In a switch's snap drive this part turns 90 degrees about the door shaft's axis, z running forward from where the rotor axis crosses it. It drives a bevel wheel on that rotor axis one to one, with module 2.4, ten teeth to the full circle and 25 degrees pressure angle, and runs in a 20.3 mm bearing at z 14.4 to 16.8. Two opposite spring rods push on 4 mm pins at 14.5 mm radius, with up to 232 N each, their eyes starting at z = 21.8. From the front comes a hub with up to 5 Nm: a 12.4 mm spigot back to z = 17, and a key 50 degrees wide, out to 10 mm radius and from z = 25.8 to 32.8, which needs 25 degrees of free play each way; a coil spring 5.6 mm across and 16 long, lying crosswise 9.1 mm from the axis and half sunk in each part, centres it. We build 30,000 a year.

Teeth, arms and a keyed notch in one piece suit a zinc die casting: the shape comes out of the die, and only the two pin holes are machined. At 5 Nm the teeth carry about 420 N at their 12 mm pitch radius.

A 90 degree turn does not need a full gear. Four teeth at 36 degrees span 108, so the rest of the circle is left out.

The arms form one bar, 37 mm long, 8 wide and 4.6 thick, with a 4 mm hole near each end and about 2 mm of metal round it. Because the springs push from opposite sides, their side forces cancel at the journal.

The notch for the key is 100 degrees wide, the key's 50 plus 25 each way, and 7.4 mm deep. Two horns out to 13.3 mm radius seat the ends of the centring spring in a window 2.8 mm deep. The 12.6 mm bore for the spigot tapers by 1 degree a side, so that its core draws.

The model, in CadQuery:

```python
"""Crank."""

from math import acos, atan2, cos, pi, radians, sin, sqrt, tan
import cadquery as cq

WALL, PLAY = 2, 0.2
TURN, MODULE, TEETH, PRESSURE_ANGLE, FIRST_TOOTH, GEAR_BACK = 90, 2.4, 10, 25, -9, 14
FREE_PLAY = 25
HUB_R, HUB_BORE_R, HUB_JOINT, DRUM_R, KEY_ANGLE, KEY_LENGTH = 10, 6.3, 32.7, 15.6, 50, 7
CENTRING_ANGLE = 225
HORN_R = 13.3
ARM_BACK = 17
ARM_FRONT = 21.6
CRANK_R = 14.5
EYE_R = 4
PIN_R = 2
CENTRING_SPRING = (0.8, 5.6, 10, 22, 16)


def level(z):
    return cq.Workplane("XY", origin=(0, 0, z))


def turned(*points):
    return cq.Workplane("XZ").polyline(points).close().revolve(360, (0, 0, 0), (0, 1, 0))


def polar(radius, angle):
    return radius * cos(radians(angle)), radius * sin(radians(angle))


def bevel_gear(count, first):
    """Sector of a mitre gear with stub teeth on its back cone; the apex is at the origin."""
    pitch_r, addendum, dedendum, backlash, toe = MODULE * TEETH / 2, 0.85 * MODULE, 1.1 * MODULE, 0.1 * MODULE, 0.7
    cone, pressure = pitch_r * sqrt(2), radians(PRESSURE_ANGLE)
    base = cone * cos(pressure)

    def flank(r):
        roll = acos(base / r)
        angle = (pi * MODULE / 2 - backlash / 2) / 2 / cone + tan(pressure) - pressure - tan(roll) + roll
        return r * cos(angle) - cone, r * sin(angle)

    curve = [flank(r) for r in (base, cone, cone + addendum)]
    root = (-dedendum - 1, curve[0][1])
    other = [(x, -y) for x, y in curve]
    section = (
        cq.Workplane(cq.Plane(origin=(pitch_r, 0, pitch_r), xDir=(1, 0, -1), normal=(1, 0, 1)))
        .moveTo(*root)
        .lineTo(*curve[0])
        .threePointArc(curve[1], curve[2])
        .lineTo(*other[2])
        .threePointArc(other[1], other[0])
        .lineTo(root[0], -root[1])
        .close()
        .val()
    )
    tooth = cq.Workplane(obj=cq.Solid.makeLoft([section.scale(f) for f in (0.5, 1.4)], True))
    slope, toe_z = tan(pi / 4 - atan2(dedendum, cone)), toe * (pitch_r + dedendum / sqrt(2))
    gear = turned((0, 1), (slope, 1), (HUB_R, HUB_R / slope), (HUB_R, GEAR_BACK + 1), (0, GEAR_BACK + 1))
    for n in range(count):
        gear = gear.union(tooth.rotate((0, 0, 0), (0, 0, 1), first + n * 360 / TEETH))
    return gear.intersect(
        turned((0, toe_z), (slope * toe_z - 0.3, toe_z), (slope * toe_z + 2.7, toe_z - 3), (pitch_r + 0.8, toe_z - 3),
               (pitch_r + 1, GEAR_BACK), (0, GEAR_BACK))
    )


CRANK_ANGLE = 90 + TURN / 2
CRANK_PINS = [polar(CRANK_R, CRANK_ANGLE), polar(-CRANK_R, CRANK_ANGLE)]


def spring_window(top):
    """Half of the centring spring's window lies in the crank, and half in the hub."""
    return (
        level(top)
        .transformed(rotate=(0, 0, CENTRING_ANGLE))
        .center((3 + DRUM_R) / 2, 0)
        .rect(DRUM_R - 3, CENTRING_SPRING[4])
        .extrude(-CENTRING_SPRING[1] / 2)
    )


def crank_casting():
    # gear sector, journal and the arms for the springs
    top = HUB_JOINT - PLAY / 2
    journal = turned((0, GEAR_BACK), (HUB_R, GEAR_BACK), (HUB_R, ARM_BACK), (HUB_R - 0.2, top), (0, top))
    arms = (
        level(ARM_BACK)
        .slot2D(2 * CRANK_R + 2 * EYE_R, 2 * EYE_R, CRANK_ANGLE)
        .extrude(ARM_FRONT - ARM_BACK, taper=1.5)
    )

    # horns that seat the centring spring
    horn_x, horn_y = (1 + HORN_R) / 2, (CENTRING_SPRING[4] + PLAY) / 2
    horns = (
        level(ARM_BACK)
        .transformed(rotate=(0, 0, CENTRING_ANGLE))
        .pushPoints([(horn_x, horn_y), (horn_x, -horn_y)])
        .rect(HORN_R - 1, 2 * WALL + PLAY)
        .extrude(top - ARM_BACK, taper=1)
        .intersect(level(ARM_BACK).circle(HORN_R).extrude(top - ARM_BACK, taper=1))
    )

    # the hub's key has its free play in this notch
    notch_angle = KEY_ANGLE + 2 * FREE_PLAY
    notch = (
        level(top)
        .polyline([(0, 0)] + [polar(2 * HORN_R, CENTRING_ANGLE - 180 + n * notch_angle / 2) for n in (-1, 0, 1)])
        .close()
        .extrude(-KEY_LENGTH - 2 * PLAY, taper=1.5)
    )
    bore = level(top).circle(HUB_BORE_R).extrude(-top, taper=1)

    return (
        bevel_gear(4, FIRST_TOOTH)
        .union(journal)
        .union(arms)
        .union(horns)
        .cut(spring_window(top))
        .cut(notch)
        .cut(bore)
    )


pins = level(ARM_BACK).pushPoints(CRANK_PINS).circle(PIN_R).extrude(ARM_FRONT - ARM_BACK)

result = crank_casting().cut(pins)
```
